A running robot's hip cradle rolls 25° each way between a drive at its rear and a ball bearing at its front, and this pin joins the cradle to that front bearing. Measured forward from the rear face of the cradle's 10 mm aluminium end plate, which has a 14.98 mm reamed hole, the bearing (15 × 32 × 9) begins at 15.7 mm; its outer ring floats 0.3 mm each way in a wall whose opening is 28 mm across. The bearing puts up to 2,600 N across the pin at every step, outdoors in dust, and 40 pins are needed a year.

The load acts at the bearing's middle, 20.2 mm from the datum and so 10.2 mm beyond the end plate. That bends the pin with 2,600 × 10.2 = 26.5 N m. A 15 mm pin with an 8 mm bore sees about 87 MPa there, which is low for 42CrMo4, so the bore can stay.

All its surfaces are round about one axis, so it is turned in bar and blackened against rust. Both seats are 15.01 mm: 0.03 mm tight in the plate and 0.01 mm tight in the bearing. Between them a 19 mm collar, 5.7 mm long, fills the space from plate to bearing. It bears on the inner ring alone and passes the 28 mm opening with 4.5 mm all round. The front seat is 8.5 mm long and ends 0.5 mm inside the bearing. Chamfers of 0.5 mm lead both ends in.

The part in CadQuery (millimetres):

```python
"""Trunnion pin."""

import cadquery as cq

HIP_Y = -8
BEARING_FIT = 0.01
LEAD_IN, BREAK = 0.5, 0.3
BEARINGS = {"6801": (12, 21, 5), "6803": (17, 26, 5), "6002": (15, 32, 9), "605ZZ": (5, 14, 5), "MR105ZZ": (5, 10, 4),  # ball bearings to ISO 15
            "RA5008UU": (50, 66, 8),  # sealed crossed-roller bearing
            "NCF3004": (20, 42, 16), "GE12C": (12, 22, 10)}  # full-complement roller bearing to ISO 15, spherical plain bearing to ISO 12240

DECK_FRONT = -91
CRADLE_FRONT = -58
TRUNNION_T = 10
TRUNNION_PIN = (15, 22)
END_FLOAT = 0.3  # the roll drive's bearing locates the cradle; the trunnion's outer ring may slide so far each way


def make_trunnion_pin():
    """From the trunnion's rear face forward; its collar bears on the inner ring."""
    r, collar = (TRUNNION_PIN[0] + BEARING_FIT) / 2, HIP_Y + CRADLE_FRONT - DECK_FRONT - BEARINGS["6002"][2] - END_FLOAT
    pin = cq.Workplane("XY").circle(r).extrude(collar + 8.5).edges("%CIRCLE").chamfer(LEAD_IN)
    ring = cq.Workplane("XY").workplane(offset=TRUNNION_T).circle(r + 2).extrude(collar - TRUNNION_T)
    return (
        pin.union(ring)
        .faces(">Z").workplane().hole(2 * 4)
        .edges("%CIRCLE").edges(cq.selectors.RadiusNthSelector(0)).chamfer(BREAK)
    )


result = make_trunnion_pin()
```
